Design the rubber end of a vacuum gripper that lifts 1 kg packs at -60 kPa with a safety factor of four. It has to shorten by at least 12 mm and follow slopes of 15°. An aluminium spigot holds it. From the adapter's face downwards this has a groove of 14.8 mm diameter and 2.2 mm length, a bead of 18.3 mm that ends 3.5 mm down, and a cone to 13.5 mm diameter at 7 mm. The spigot must never touch the pack. Neighbouring grippers leave 34 mm of diameter, and the host leaves 36 mm of length. Users change the part by hand. It meets packs at -20 to 120 °C; 5,000 a year.

The lip comes first: 39.2 N at 60 kPa needs 28.9 mm, so its sealing edge is 29 mm across.

Silicone covers the temperatures. The folds are 5.7 mm apart and a crest is 2.8 mm high, so four folds and the half stage at the lip give about 13 mm. The wall is 0.9 mm; another 0.1 mm would take 0.9 mm of that. I choose 60 Shore A to resist ovalling, but the margin is thin, and the user should press the cup on before the vacuum starts. Even after 14 mm of travel, the 27.5 mm height keeps the spigot 6.5 mm off the pack.

The neck has a 14 mm bore, 2.5 mm long, which the groove stretches and squeezes. It hangs inside the top fold, with a hollow round it, so the fold can run right up to the 21 mm seat. Its outside tapers towards the lip, so that the core of the press mould can leave that way.

The model, in build123d:

```python
"""Cup 30; the lip stands on z = 0 and the adapter's face lies on the seat at z = 27.5."""

from collections import namedtuple
from math import acos, atan2, cos, hypot, sin
from build123d import *

Cup = namedtuple("Cup", "top_crest crest lip land waist height pitch band seat wall bend")
CUPS = {
    15: Cup(15, 14.7, 14, 0.3, 6.7, 22.5, 3.4, 0.2, 15, 0.65, 0.25),  # wall and inner bend radius
    20: Cup(20, 19.7, 19, 0.3, 13, 21, 3.9, 0.2, 14, 0.8, 0.25),  # wall and inner bend radius
    30: Cup(30, 29.2, 29, 0.25, 19.5, 27.5, 5.7, 0.4, 21, 0.9, 0.3),  # wall and inner bend radius
    40: Cup(44, 43, 40, 1.4, 29, 43, 9.4, 1, 31, 1.45, 0.4),  # wall and inner bend radius
    46: Cup(50, 48.6, 46, 1.2, 35, 43, 9.4, 1, 37, 1.45, 0.4),  # wall and inner bend radius
}
STAGES = 4  # whole folds; the lip is the half stage
STRAIGHT_NECK = (15,)  # a cylindrical neck stands above the folds; on the others the top fold runs up to the seat
LIP_EDGE = 0.5
NECK_LEAD = 0.4
NECK_TAPER, NECK_ROOT_R = 0.7, 0.5
Neck = namedtuple("Neck", "bore length bead_bore bead_length roof stretch tip spigot")
NECKS = {
    15: Neck(6.7, 2, 8.5, 2.7, None, 0.5, 6.5, 4.5),
    20: Neck(8, 2, 10, 1.5, 1.8, 0.6, 7.5, 5),
    30: Neck(14, 2.5, 17.5, 1.3, 1.4, 0.8, 13.5, 7),
    40: Neck(21, 3.5, 27, 1.3, 1.8, 1.2, 20.5, 10),
    46: Neck(27, 3.5, 33, 1.3, 1.8, 1.4, 26.5, 10),
}


def fold_turns(size, outside):
    """Centre and radius of each turn of one face of the wall, from the lip up; a waist's radius is negative."""
    c = CUPS[size]
    wide = c.bend + c.wall
    waist_r, crest_r = (-c.bend, wide) if outside else (-wide, c.bend)
    turns = []
    for stage, d in enumerate([c.crest] * (STAGES - 1) + [c.top_crest], start=1):
        z = LIP_EDGE + stage * c.pitch
        turns.append((c.waist / 2 + wide, z - c.pitch / 2, waist_r))
        turns += [(d / 2 - wide, z + side * c.band / 2, crest_r) for side in (-1, 1)]
    if size in STRAIGHT_NECK:
        turns.append((c.waist / 2 + wide, z + c.pitch / 2, waist_r))
        if outside:
            turns.append((c.seat / 2 - wide, z + c.pitch, crest_r))
    return turns


def fold_line(start, turns, end):
    """One face of the bellows wall: straight flanks that run tangent into the turns."""
    circles = [(*start, 0), *turns, (*end, 0)]
    flanks = []
    for (x0, z0, r0), (x1, z1, r1) in zip(circles, circles[1:]):
        normal = atan2(z1 - z0, x1 - x0) - acos((r0 - r1) / hypot(x1 - x0, z1 - z0))
        flanks.append([(x + r * cos(normal), z + r * sin(normal)) for x, z, r in ((x0, z0, r0), (x1, z1, r1))])
    with BuildLine(mode=Mode.PRIVATE) as line:
        for flank in flanks:
            Line(*flank)
        for below, (_, _, r), above in zip(flanks, turns, flanks[1:]):
            RadiusArc(below[1], above[0], -r)
    return line.edges()


def cup_outside(size):
    """Outside of a cup as a line, from the lip's rim up to the seat."""
    c = CUPS[size]
    rim = c.lip / 2 + c.land
    folds = fold_line((rim, LIP_EDGE), fold_turns(size, outside=True), (c.seat / 2, c.height))
    with BuildLine(mode=Mode.PRIVATE) as line:
        Line((rim, 0), (rim, LIP_EDGE))
        add(folds)
    return line.edges()


def cup_inside(size):
    """Inside of a cup as a line, from the lip through the folds and the neck's stepped bore."""
    c, n = CUPS[size], NECKS[size]
    step, foot = c.height - n.length, c.height - n.length - n.bead_length
    roof = [] if size in STRAIGHT_NECK else [(c.seat / 2, c.height - n.roof), (c.seat / 2 - NECK_TAPER, foot)]
    neck = [*roof, (n.bead_bore / 2, foot), (n.bead_bore / 2, step), (n.bore / 2, step),
            (n.bore / 2, c.height - NECK_LEAD), (n.bore / 2 + NECK_LEAD, c.height)]
    folds = fold_line((c.lip / 2, 0), fold_turns(size, outside=False), neck[0])
    with BuildLine(mode=Mode.PRIVATE) as line:
        add(folds)
        Polyline(*neck)
        for corner in roof:
            fillet(line.vertices().sort_by_distance(corner)[0], NECK_ROOT_R)
    return line.edges()


size = 30

c, n = CUPS[size], NECKS[size]
walls = cup_outside(size) + cup_inside(size)
with BuildPart() as part:
    with BuildSketch(Plane.XZ):
        with BuildLine():
            add(walls)
            Line((c.lip / 2, 0), (c.lip / 2 + c.land, 0))
            Line((n.bore / 2 + NECK_LEAD, c.height), (c.seat / 2, c.height))
        make_face()
    revolve(axis=Axis.Z)

result = part.part
```
